A pivoted catch keeps a breaker unit's door shut while the breaker is on. Sizes run from its pivot axis, and to the left from its right face, which runs along a steel web.
- Pivot: fixed pin, 7.9 mm, 5.06 mm free length including a 1.6 mm washer.
- Cam below: axis 63 mm behind and 89 mm down, right face flush with the catch's. Radius 77 mm at off, 69 mm at on.
- Door hook: 38.5 mm left, catching face 57.8 mm forward, lower edge 14.5 mm down. Clear it by 2 mm at off; overlap it by 5 mm or more at on.
- A release lever presses down 47.5 mm left.
- Spring: 8.2 mm inside, axis in the plane of the catch's right face, half in a window of the web, upper seat 32 mm behind and 28.5 mm up, 25 mm long at off, 10 N.
- A 3 mm bolt slides forward in the catch's plane, top edge 11.5 mm down.
- A pull on the door puts 195 N on the hook (150 N x 377 / 290 mm from the hinge).
- Dry, indoors; 3,000 a year.

The catch has to turn an 8 mm drop of the cam into a similar rise at the hook, so both arms are 63 mm long. A nose of 5 mm radius rides the cam. At on the finger rises about 8 mm and overlaps the hook by 6.

The finger is bent out of the same sheet, which saves a joint. It stays above the sliding bolt, then drops on the bolt's left. Its top lies 16.5 mm below the pivot at off, so a pull on the door turns it further into the hook. It is 56 mm long, to pass under the release lever.

The pull acts 37 mm beside the middle of the 19.5 x 3.04 mm arm: 195 N x 37 mm / 30 mm³ = 240 MPa. Mild steel of 235 MPa would yield, so I take S355, laser-cut, bent and zinc plated. The sheet leaves 0.4 mm of side play on the pin. A 4 mm wide tongue on the rear arm keeps the spring in place.

CAD program (build123d, mm):

```python
"""Door catch. Its finger rises in front of the hook's catching face when the cam lets the nose drop.

The origin is on the pivot axis, at the right face; x runs forward, y up and z to the left.
"""

from build123d import *

GA11 = 3.04
PIVOT_BORE = 8
PIN_D = PIVOT_BORE - 0.1
PIN_HOLE = PIN_D + 0.2
CAM_HIGH = 77
CATCH_ARM, CATCH_RISE, CATCH_EDGES, CATCH_BACK, NOSE_R = 63, 89, (-8.5, 11), 3.5, 5
FINGER_L, FINGER_W, FINGER_TOP = 56, 10, -16.5  # below the pivot, so that a pull on the door draws the finger in
SPRING_AT = 32
SPRING_D = 10
TONGUE = (4, 6)


def folded(points, t, radius=None):
    """Section of bent sheet about its middle line, with one inner radius or a list of them."""
    radii = radius if isinstance(radius, list) else [radius or t] * (len(points) - 2)
    with BuildSketch(mode=Mode.PRIVATE) as section:
        with BuildLine():
            FilletPolyline(*points, radius=[r + t / 2 for r in radii])
        trace(line_width=t)
    face = section.face()
    return face if face.normal_at().Z > 0 else -face


def tongue():
    """Stands in the end of a spring, whose seat is the origin."""
    with BuildSketch(mode=Mode.PRIVATE) as sketch:
        RectangleRounded(TONGUE[0], 2 * TONGUE[1], 1.5)
    return sketch.sketch


t, (low, high), under, nose = GA11, CATCH_EDGES, FINGER_TOP - FINGER_W, CAM_HIGH + NOSE_R - CATCH_RISE
with BuildPart() as catch:
    with BuildSketch(Plane.XZ.offset(-high)):
        add(folded([(0, t / 2), (CATCH_ARM, t / 2), (CATCH_ARM, FINGER_L)], t, 2 * t))
    extrude(amount=high - under)
    with BuildSketch(Plane.YZ):  # the finger drops beside the lock bolt
        Polygon((high, 0), (high, 18), (FINGER_TOP, 31), (FINGER_TOP, FINGER_L), (under, FINGER_L), (under, 20), (low, 11), (low, 0), align=None)
    extrude(amount=CATCH_ARM + t, mode=Mode.INTERSECT)
    with BuildSketch():  # rear arm, nose and spring tongue
        Polygon((0, low), (0, high), (-10, high), (SPRING_D - SPRING_AT, CATCH_BACK), (-CATCH_ARM, CATCH_BACK), (-CATCH_ARM, low), align=None)
        SlotArc(Edge.make_line((-CATCH_ARM, nose), (-CATCH_ARM, CATCH_BACK - NOSE_R)), 2 * NOSE_R)
        add(Pos(-SPRING_AT, CATCH_BACK) * tongue())
    extrude(amount=t)
    Hole(PIN_HOLE / 2)

result = catch.part
```
